At the top of a disinfection robot's mast, peroxide fog arrives through an upright steel tube of 30 mm outside and 28 mm inside diameter, and this part shares it among eight outlet tubes at about 120 litres a minute and very low pressure. Taking the upright tube's end as datum, the outlet tubes, 10 mm in diameter, arrive level 13 mm above it, evenly spaced, with their ends 18 mm from the axis; a sensor bracket rests 27 mm above it, with two 3.4 mm holes 34 mm apart on a line midway between neighbouring outlet tubes, and four rods leave a free radius of 44 mm. The joint to the upright tube must be tight, hold its place and come apart for service, on 200 robots a year.

Wet peroxide rules out plain steel, and the pressure is negligible, so PVC rod is enough. The body is round, 60 mm in diameter and 45 mm high: it is turned, and the eight ports are drilled in an indexing jig.

The upright tube enters 18 mm into a 30.1 mm seat with a chamfered mouth. An O-ring groove, 1.6 mm deep from the tube, squeezes a 2 mm ring by 20%, and one M5 grub screw below it grips the tube.

Each port is 10.1 mm wide for 12 mm, as a glue seat, and then narrows to 7.5 mm, which stops the tube. Between neighbouring ports the wall is 3.4 mm at its thinnest, where they open into the bore. The eight ways have 353 mm² together, so 2 litres a second flow at 5.7 m/s.

The top stays closed, 8 mm thick, and has two M3 threads for the bracket.

The model, in CadQuery:

```python
"""Manifold. It is built with its underside on z = 0, so the upright tube's end lies at z = 18.
FOOT_Z, MAST_Z, JET_Z, MANIFOLD_Z and SLEEVE_Z are heights above the robot's floor."""

import cadquery as cq

OUTLETS = 8
BOND = 0.1  # play of a tube in its seat, on the diameter
FOOT_Z, FOOT_T = 1020, 8
MAST_Z = FOOT_Z + FOOT_T
SLEEVE_D = 30
JET_D = 10
JET_Z = 1746
GROOVE = (1.6, 2.7)
JET_PORT = [(7.5, 20), (JET_D + BOND, 12)]  # diameter, depth
MANIFOLD_D, MANIFOLD_Z = 60, (1715, 1760)
SLEEVE_Z = (MAST_Z + 5, MANIFOLD_Z[0] + 18)
PITCH = {3: 0.5, 4: 0.7, 5: 0.8, 6: 1, 8: 1.25, 10: 1.5}


def tapped(body, points, d, depth):
    """Blind metric threads in the top face, drilled three pitches deeper."""
    return (
        body.faces(">Z").workplane(origin=(0, 0, 0))
        .pushPoints(points).hole(d, depth)
        .pushPoints(points).hole(round(d - PITCH[d], 1), depth + 3 * PITCH[d])
    )


RADAR_BRACKET_SCREWS = [(17, 0), (-17, 0)]
OUTLET_AZ = [(k + 0.5) * 360 / OUTLETS for k in range(OUTLETS)]
SLEEVE_SEAT = (SLEEVE_D + BOND) / 2
MANIFOLD_RING_Z = 12
GRUB_Z = 6

MANIFOLD_H = MANIFOLD_Z[1] - MANIFOLD_Z[0]
MANIFOLD_BORE = [
    (SLEEVE_SEAT + 0.5, 0),
    (SLEEVE_SEAT, 1),
    (SLEEVE_SEAT, SLEEVE_Z[1] - MANIFOLD_Z[0]),
    (14, SLEEVE_Z[1] - MANIFOLD_Z[0]),
    (14, MANIFOLD_H - 8),
]

r = MANIFOLD_D / 2
part = (
    cq.Workplane("XZ")
    .polyline([*MANIFOLD_BORE, (0, MANIFOLD_BORE[-1][1]), (0, MANIFOLD_H), (r, MANIFOLD_H), (r, 0)])
    .close()
    .revolve(360, (0, 0, 0), (0, 1, 0))
)

(way, way_depth), (seat, depth) = JET_PORT
jet_port = (
    cq.Workplane("XY", origin=(0, 0, JET_Z - MANIFOLD_Z[0]))
    .polyline([
        (0, -r),
        (seat / 2, -r),
        (seat / 2, -r + depth),
        (way / 2, -r + depth + 0.3 * (seat - way)),
        (way / 2, -r + way_depth),
        (0, -r + way_depth),
    ])
    .close()
    .revolve(360, (0, 0, 0), (0, 1, 0))
)
for az in OUTLET_AZ:
    part = part.cut(jet_port.rotate((0, 0, 0), (0, 0, 1), az))

ring_groove = (
    cq.Workplane("XY", origin=(0, 0, MANIFOLD_RING_Z))
    .circle(SLEEVE_D / 2 + GROOVE[0])
    .circle(SLEEVE_D / 2)
    .extrude(GROOVE[1])
)
grub_hole = cq.Workplane("XZ", origin=(0, -r, GRUB_Z)).circle(5 / 2).extrude(-r)
part = part.cut(ring_groove).cut(grub_hole)

result = tapped(part, RADAR_BRACKET_SCREWS, 3, 8)
```
